This housing turns on the upright base axis of a welding arm, contains that axis's drive and carries the shoulder joint on its side. z runs up from the lower face.

- Gear unit: flange 111.6 mm across, seated at z 15 by twelve M4 on 102 mm; 90 mm pilot up to z 48, shared with a bearing plate.
- Stator 85 × 18 mm, bonded in from z 57; windings 81 mm across reach 6 mm further.
- Rear bearing 37 × 7 mm at z 82, with 0.3 mm for a shim.
- Brake on three M3 on 60 mm at z 91; three M3 posts on 96 mm carry a 104 mm board.
- Side socket: axis at z 72, mouth 73 mm out, for a 107.92 mm spigot 11 mm deep with ten radial M4, a 4 mm key pin on its lower side and a cover band seated on 115.5 mm.
- Cap: 120 mm across, its seam falling from z 134 above the socket to 104 behind.
- Supply wires pass from board to socket.
- Load 180 N m. 300 a year.

A barrel with a side neck and a wire passage between them is a casting's shape. I use A356, aged to T6, with the neck's room cored and the seats machined, then white paint.

The front bores step down from 112 to 90, 85.05, 82 and 37 mm. They can all be cut from the output face in one setting, which keeps gear, stator and rear bearing on one axis. A 9 mm wall behind the windings holds the bearing and gives the brake's and posts' M3 screws their thread. A 7 mm hole in it passes the motor leads.

Behind that wall the barrel opens to 111 mm for the electronics, with 4.5 mm of wall. Toward the neck, the stator sits in a sleeve about 7 mm thick, and the 100 mm cored room round it joins the rear chamber, so the wires drop past the motor into the socket. The neck runs into the barrel in a blend that is widest on its flanks.

The part in CadQuery (millimetres):

```python
"""Base housing."""

import math
import cadquery as cq

GLUE_PLAY = 0.05  # round a bonded ring
LEAD_IN = 0.5
HEAD_SUNK = 0.25  # countersunk heads lie so far under their face
M4_PITCH, M4_CLEAR, M4_SUNK_HEAD = 0.7, 4.5, 8.96

d, wall, top = 120, 4.5, 140
rim = (134, 104)
neck_z, neck_out, neck_room_d = 72, 73, 100
band, socket = 11, 108
radial_count = 10
pin = 4
recess, case_pcd, case_screw, case_flange = 112, 102, (4, 16, 12), 7
pilot, seat_z, spline_end = 90, 15, 43
plate, seal_w = 5, 4
bearing_d, bearing_w = 37, 7
stator, stack, winding, rear_wall = 85, 18, 6, 9
brake_pcd, brake_screw = 60, 3
post_r, post = 48, 3

# cast into each barrel's back, so far under the rim; tip of the rim's height there, reach of the radius
SHIELD_DEEP, SHIELD_UNDER, SHIELD_TIP, SHIELD_REACH, SHIELD_DRAFT = 0.7, 14, 0.5, 0.35, 2
SHIM_ROOM = 0.3
KEY_PLAY = 0.04  # a radial dowel in each spigot enters a slot in its socket, under the band
POST_START = 60  # three posts carry board, retainer and cap
MOTOR_LEADS_AT = 90
LEAD_HOLE = 7  # passes the motor's plug end first

r = d / 2
neck_r = r - 1
groove_r = neck_r - 1.25  # under the band
front_bearing_z = spline_end + seal_w + 1
stack_z = front_bearing_z + bearing_w + winding // 3
wall_z = stack_z + stack + winding + 1
brake_z = wall_z + rear_wall
chamber = d - 2 * wall
lead_hole_r = stator / 2 - 1.7 - LEAD_HOLE / 2

# The socket's mouth, with z pointing out of the neck.
neck_frame = cq.Plane(origin=(neck_out, 0, neck_z), xDir=(0, 0, -1), normal=(1, 0, 0))


def turned(points):
    return cq.Workplane("XZ").polyline(points).close().revolve(360, (0, 0, 0), (0, 1, 0))


def neck_blend():
    """The neck from the band's shoulder to the barrel, which it meets in a blend that is widest on the flanks."""
    turns = [2 * math.pi * k / 48 for k in range(48)]

    def spot(a, t):
        y, z = neck_r * math.sin(a), neck_z + neck_r * math.cos(a)
        run = r * (0.04 + 0.22 * math.sin(a) ** 2)
        round_barrel = math.asin(y / r) + 0.8 * run * math.sin(a) ** 3 / r
        start, corner = cq.Vector(neck_out - band, y, z), cq.Vector(math.sqrt(r ** 2 - y ** 2), y, z)
        end = cq.Vector((r - 0.35) * math.cos(round_barrel), (r - 0.35) * math.sin(round_barrel), z + run * math.cos(a))
        return start * (1 - t) ** 2 + corner * (2 * t * (1 - t)) + end * (t * t)

    def loop(points):
        edge = cq.Edge.makeSpline(points, periodic=True, parameters=[float(k) for k in range(len(turns) + 1)])
        return cq.Wire.assembleEdges([edge])

    def sides(wires, ruled=False):
        return [f for f in cq.Solid.makeLoft(wires, ruled).Faces() if f.geomType() != "PLANE"]

    loops = [loop([spot(a, k / 5) for a in turns]) for k in range(6)]
    buried = loop([cq.Vector(-r / 2, r / 2 * math.sin(a), neck_z + r / 2 * math.cos(a)) for a in turns])
    ends = [cq.Face.makeFromWires(loops[0]), cq.Face.makeFromWires(buried)]
    faces = [*sides(loops), *sides([loops[-1], buried], True), *ends]
    return cq.Solid.makeSolid(cq.Shell.makeShell(faces)).fix()


def shield():
    """The shallow recess on the barrel's back."""
    def under_rim(x):
        return sum(rim) / 2 + x * (rim[0] - rim[1]) / d - SHIELD_UNDER

    corner_x = (SHIELD_REACH - 1) * r
    corner, tip = cq.Vector(corner_x, 0, under_rim(corner_x)), cq.Vector(-r, 0, SHIELD_TIP * rim[1])
    outside = tip + (tip - corner) * 0.25
    outline = cq.Wire.makePolygon([corner, cq.Vector(outside.x, 0, under_rim(outside.x)), outside], close=True)
    grown = outline.offset2D(r * math.tan(math.radians(SHIELD_DRAFT)), "intersection")[0]
    halves = [cq.Solid.makeLoft([outline, grown.translate(cq.Vector(0, y, 0))]) for y in (-r, r)]
    return (
        cq.Workplane(obj=halves[0])
        .union(cq.Workplane(obj=halves[1]))
        .cut(cq.Workplane("XY").circle(r - SHIELD_DEEP).extrude(top))
    )


def neck_room():
    """The cored room of the neck, round the sleeve that holds the stator."""
    case_end = seat_z + case_screw[1] + 1
    sleeve_r = pilot / 2 + wall
    sleeve = turned([(0, 0), (r - 2, 0), (r - 2, case_end), (sleeve_r, case_end + 8), (sleeve_r, brake_z + 2), (0, brake_z + 2)])
    return cq.Workplane(neck_frame).circle(neck_room_d / 2).extrude(-(neck_out - 0.3 * d)).cut(sleeve)


# reducer flange, reducer pilot, stator, windings, rear bearing, shaft
pilot_end = spline_end + plate
stator_r = (stator + GLUE_PLAY) / 2
bearing_end = wall_z + bearing_w + SHIM_ROOM
bore = turned([
    (0, 0), (recess / 2, 0), (recess / 2, seat_z),
    (pilot / 2 + LEAD_IN, seat_z), (pilot / 2, seat_z + LEAD_IN), (pilot / 2, pilot_end),
    (stator_r + LEAD_IN, pilot_end), (stator_r, pilot_end + LEAD_IN), (stator_r, stack_z + stack),
    (stator / 2 - 1.5, stack_z + stack), (stator / 2 - 1.5, wall_z),
    (bearing_d / 2 + LEAD_IN, wall_z), (bearing_d / 2, wall_z + LEAD_IN), (bearing_d / 2, bearing_end),
    (bearing_d / 2 - 2, bearing_end), (bearing_d / 2 - 2, brake_z),
    (chamber / 2, brake_z), (chamber / 2, top), (0, top),
])

# The housing's slanted rim
above_rim = (
    cq.Workplane("XZ")
    .polyline([(-d, sum(rim) / 2 - (rim[0] - rim[1])), (d, sum(rim) / 2 + (rim[0] - rim[1])), (d, 2 * d), (-d, 2 * d)])
    .close()
    .extrude(d, both=True)
)

part = (
    cq.Workplane("XY").circle(r).extrude(top)
    .rotate((0, 0, 0), (0, 0, 1), 180)
    .cut(shield())
    .union(cq.Workplane(obj=neck_blend()))
    .union(cq.Workplane(neck_frame).circle(groove_r).extrude(-(band + 1)))
    .cut(above_rim)
    .cut(bore)
    .cut(neck_room())
)

socket_bore = (
    cq.Workplane("XZ", origin=(neck_out, 0, neck_z))
    .polyline([(0, 0), (0, socket / 2 + LEAD_IN), (-LEAD_IN, socket / 2), (-band, socket / 2), (-band, 0)])
    .close()
    .revolve(360, (0, 0, 0), (1, 0, 0))
)
part = part.cut(socket_bore)

# Countersunk holes round a socket, and the slot for the key pin.
wide, deep = pin + KEY_PLAY, (band + pin) / 2 + 0.3
slot = (
    cq.Workplane(neck_frame)
    .workplane(offset=-deep)
    .center(socket / 2 - 1, 0)
    .box(groove_r - socket / 2 + 2, wide, deep + 1, centered=(False, True, False))
)
part = part.cut(slot)

mouth = M4_SUNK_HEAD / 2 + HEAD_SUNK
screw_hole = turned([(0, 1), (mouth, 1), (mouth, 0), (M4_CLEAR / 2, M4_CLEAR / 2 - mouth), (M4_CLEAR / 2, -6), (0, -6)]).val()
for k in range(radial_count):
    place = (
        cq.Location(neck_frame)
        * cq.Location((0, 0, 0), (0, 0, 1), (k + 0.5) * 360 / radial_count)
        * cq.Location((groove_r, 0, -band / 2), (0, 1, 0), 90)
    )
    part = part.cut(cq.Workplane(obj=screw_hole.moved(place)))

# Tapped depth for a screw that first passes through the reducer's flange.
thread_depth = math.ceil(case_screw[1] - case_flange + 1.5 * M4_PITCH)
case_holes = (
    cq.Workplane("XY", origin=(0, 0, seat_z))
    .polarArray(case_pcd / 2, 180 / case_screw[2], 360, case_screw[2])
    .circle(case_screw[0] / 2)
    .extrude(thread_depth)
)
brake_face = cq.Workplane("XY", origin=(0, 0, brake_z))
brake_holes = brake_face.polarArray(brake_pcd / 2, POST_START, 360, 3).circle(brake_screw / 2).extrude(-rear_wall)
post_holes = brake_face.polarArray(post_r, POST_START, 360, 3).circle(post / 2).extrude(-(2 * post + 1))
lead_hole = brake_face.polarArray(lead_hole_r, MOTOR_LEADS_AT, 360, 1).circle(LEAD_HOLE / 2).extrude(-rear_wall)

result = part.cut(case_holes).cut(brake_holes).cut(post_holes).cut(lead_hole)
```
